A service door lies flush in an opening of a round ABS cover, and needs something behind each of its four corners to be screwed to. That is this part's job. Cover and door are 3 mm thick, with an inside radius of 233 mm. Measured along the wall from the axis of the corner's M4 screw, which points at the drum's centre, the opening's edge lies 16 mm away; beyond it the cover's inside is free for at least 50 mm. Two corners are mirror images of the other two. The door is taken off for service many times. Docking contacts press on it and people tug at it, so allow 50 N along each screw. It is used indoors, and 1,200 are needed a year.

The screw sits behind the door, but the part can only hold on to the cover, so it is a short cantilever across the opening's edge. I rout it from 10 mm ABS sheet, the cover's own material, so that it can be solvent bonded. A laser would char the bonding face, and ABS gives off hydrogen cyanide under it.

Its back is cut to the drum's inside curve. It reaches 9 mm past the screw on the door's side and 42 mm the other way, which leaves about 26 mm on the cover. At 50 N the bond sees 50 × 29 mm / (10 × 26²/6) = 1.3 MPa at its end, plus 0.2 MPa of direct pull.

A 5 mm hole, drilled through the 14 mm depth, takes a melted-in M4 insert that stands repeated opening better than a thread in plastic. The hole lies in the middle of the thickness, so the same piece turned over serves the mirrored corners. The inner corners are rounded by 4 mm.

The model, in CadQuery:

```python
"""Door cleat."""

import math
import cadquery as cq

WALL = 3
BOND = 0.15
BASE_R = 238
DRAFT = 1  # the drum tapers to leave its forming tool
SKIRT_Z = 36
DOOR_Z = 133
DOOR_CLEAT_ENDS = (-9, 42)
DOOR_CLEAT_DEEP = 14
DOOR_CLEAT_T = 10
INSERT_D = 5


def tan(angle):
    return math.tan(math.radians(angle))


def drum_r(z):
    return BASE_R - (z - SKIRT_Z) * tan(DRAFT)


def door_cleat_flat():
    """Its back, at y = 0, follows the inside of the cover; its short end lies behind the door."""
    r, (short, long) = drum_r(DOOR_Z) - WALL - BOND, DOOR_CLEAT_ENDS
    return (
        cq.Workplane("XY")
        .moveTo(short, math.sqrt(r**2 - short**2) - r)
        .threePointArc((0, 0), (long, math.sqrt(r**2 - long**2) - r))
        .lineTo(long, -DOOR_CLEAT_DEEP)
        .lineTo(short, -DOOR_CLEAT_DEEP)
        .close()
    )


DOOR_CLEAT_HOLE = (
    cq.Workplane("XZ", origin=(0, 1, DOOR_CLEAT_T / 2))
    .circle(INSERT_D / 2)
    .extrude(DOOR_CLEAT_DEEP + 1)
)

result = (
    door_cleat_flat()
    .extrude(DOOR_CLEAT_T)
    .edges("|Z and <Y")
    .fillet(4)
    .cut(DOOR_CLEAT_HOLE)
)
```
